A walking robot's lithium polymer battery pack, 42 × 57 × 21 mm and 105 g, needs a floor to lie on inside the chest, held by a 12 mm strap that runs lengthwise round pack and floor. From the pack's centre, with y lengthwise, M3 standoffs 5.5 mm across flats meet the floor from above and below at x ±24.5, y ±21 mm. Servo cases and pelvis walls leave a space of 59 × 59 mm. Servo leads rise on both sides between x = 27 and 29.5 mm at y = 7.5 mm, and a sensor lead at x = −25, y = −10 mm. Sensor boards end 3 mm below the floor. The robot falls often, indoors. The yearly need is one.

With sensor boards 3 mm below and a 1 mm strap in between, the floor has to be flat and thin. I use 1.2 mm 5052 aluminium, laser-cut. A plastic plate would creep where the standoffs clamp it. It measures 56 × 57 mm. The length equals the pack's, so the strap pulls straight up both ends. The leads would hit the long sides, so each side has a notch 6 mm deep and 32 mm long. That still leaves 44 mm of width under the 42 mm pack. The notches stop short of the 3.4 mm standoff holes, with over 3 mm of metal between. Twelve 8 mm holes on a 13 mm grid lighten the plate and leave 5 mm webs. The pack weighs 1 N, but a fall that stops it at 100 times gravity makes that about 100 N. Midway between the standoffs the holes leave 25 mm of metal across the plate. The moment there is 50 N × 14 mm = 700 N mm, which makes 120 MPa with the edges rounded as below; 5052-H32 yields at about 190 MPa, so the webs hold.

The laser leaves sharp edges, and in a fall a burr could pierce the pack, which can then catch fire. So after cutting I have every edge, those of the holes too, deburred and rounded by about 0.3 mm on both faces, which also spares the strap and the leads.

The model, in CadQuery:

```python
"""Battery tray."""

import cadquery as cq

T = 1.2  # sheet thickness
CORNER = 2
LIGHT = 8  # lightening holes
M3_CLEAR = 3.4
POSTS = [(x, y) for x in (-24.5, 24.5) for y in (-21, 21)]
BATTERY = (42, 57, 21)
TRAY, TRAY_NOTCH = (56, BATTERY[1]), (6, 32)  # the servo and sensor leads come up through the notches

notches = (
    cq.Workplane("XY")
    .pushPoints([(-TRAY[0] / 2, 0), (TRAY[0] / 2, 0)])
    .rect(2 * TRAY_NOTCH[0], TRAY_NOTCH[1])
    .extrude(T)
    .edges("|Z")
    .fillet(CORNER)
)

# drawn sharp for the laser; then every edge is deburred and rounded by about 0.3
tray = (
    cq.Workplane("XY")
    .box(*TRAY, T, centered=(True, True, False))
    .edges("|Z")
    .fillet(3)
    .faces(">Z")
    .workplane(origin=(0, 0, T))
    .pushPoints(POSTS)
    .hole(M3_CLEAR)
    .rarray(13, 13, 3, 4)
    .hole(LIGHT)
    .cut(notches)
)

result = tray
```
